The hinged lower end of a small antenna mast on a quadcopter. Heights are from the deck's upper face.

- Below: a fixed round stem, 7 mm in diameter and 10.3 high. It has a slot 2.46 wide with its floor at 4.0, and a 2.5 mm cross pin at 7.5.
- Above: a 4 mm carbon rod, glued in, on the mast's axis.
- Around: a locking collar 16.5 long. Its top 7 mm is threaded M7 x 0.75, the rest is plain. Locked, it stands at 2.5 and covers the stem. Screwed up clear of the stem, it must free the joint and stay on the mast.
- The mast folds 90 degrees to the rear only, and stops upright when pushed forward.
- It carries a 40 g receiver about 78 mm above the pin, in 3 g shocks.
- 1,000 a year.

The load is small, 1.2 N at 78 mm or 0.09 N m, so the sizes come from the joint. A tongue 2.4 mm thick enters the slot with 0.06 mm play and turns on the pin in a 2.6 mm hole.

The tongue's end decides which way the mast can go. Its front corner is square and meets the slot's floor, which stops the mast upright. The rear corner is rounded at 4 mm and turns past the floor.

Above the tongue, an M7 thread runs from 12 to 27 mm. Thirteen turns lift the collar 9.75 mm, to 12.25, clear of the stem, and about 5 mm of thread still holds it.

The rod's bore is 4.1 mm, for glue, and 12 mm deep. It leaves about 1 mm of wall under the thread, which is enough in 6061-T6. The part is turned from bar, then the tongue is milled and the pin hole drilled. It is anodised.

The part in FreeCAD (millimetres):

```python
"""Mast knuckle. The tongue's square heel stops it upright; its round side lets it fold to the rear."""

import math

import FreeCAD as App
import Part
from FreeCAD import Vector

EDGE = 0.3
DOWEL_D = 2.5
MAST_ROD_D = 4
MAST_ROD_FROM = 15
MAST_D = 7
MAST_PIN_Z = 7.5
MAST_PIN_D = DOWEL_D
TONGUE_T = 2.4
TONGUE_ROUND = 4
MAST_SHOULDER, MAST_KNUCKLE_TOP, MAST_PLAY = 12, 27, 0.06


def lead_in(d, z, size=EDGE):
    """The cone that chamfers a bore's mouth in a face."""
    return Part.makeCone(d / 2 - size, d / 2 + size, 2 * size, Vector(0, 0, z - 2 * size))


def half_section(points):
    """(radius, z) points for a revolve about Z."""
    corners = [Vector(x, 0, z) for x, z in points]
    return Part.Face(Part.makePolygon(corners + corners[:1]))


TONGUE_END = MAST_PIN_Z - MAST_D / 2
ROD_BORE = MAST_ROD_D + 0.1
TONGUE_HOLE_D = MAST_PIN_D + 0.1

r = (MAST_D - MAST_PLAY) / 2

x = -TONGUE_T / 2
round_y = MAST_D / 2 - TONGUE_ROUND
round_z = TONGUE_END + TONGUE_ROUND
heel = Vector(x, -MAST_D / 2, TONGUE_END)
round_start = Vector(x, round_y, TONGUE_END)
round_middle = Vector(x, round_y + TONGUE_ROUND * math.sqrt(0.5), round_z - TONGUE_ROUND * math.sqrt(0.5))
round_end = Vector(x, MAST_D / 2, round_z)
top_rear = Vector(x, MAST_D / 2, MAST_SHOULDER)
top_front = Vector(x, -MAST_D / 2, MAST_SHOULDER)
outline = Part.Wire([
    Part.makeLine(heel, round_start),
    Part.Arc(round_start, round_middle, round_end).toShape(),
    Part.makeLine(round_end, top_rear),
    Part.makeLine(top_rear, top_front),
    Part.makeLine(top_front, heel),
])
tongue = Part.Face(outline).extrude(Vector(TONGUE_T, 0, 0))
tongue = tongue.common(Part.makeCylinder(r, MAST_SHOULDER))

body = half_section([(0, MAST_SHOULDER), (MAST_D / 2, MAST_SHOULDER), (MAST_D / 2, MAST_KNUCKLE_TOP - 0.5), (MAST_D / 2 - 0.5, MAST_KNUCKLE_TOP), (0, MAST_KNUCKLE_TOP)]).revolve(Vector(0, 0, 0), Vector(0, 0, 1), 360)
knuckle = body.fuse(tongue).removeSplitter()
knuckle = knuckle.cut(Part.makeCylinder(ROD_BORE / 2, MAST_KNUCKLE_TOP, Vector(0, 0, MAST_ROD_FROM)))
knuckle = knuckle.cut(lead_in(ROD_BORE, MAST_KNUCKLE_TOP))
knuckle = knuckle.cut(Part.makeCylinder(TONGUE_HOLE_D / 2, 2 * MAST_D, Vector(-MAST_D, 0, MAST_PIN_Z), Vector(1, 0, 0)))

result = knuckle.removeSplitter()
Part.show(result)
```
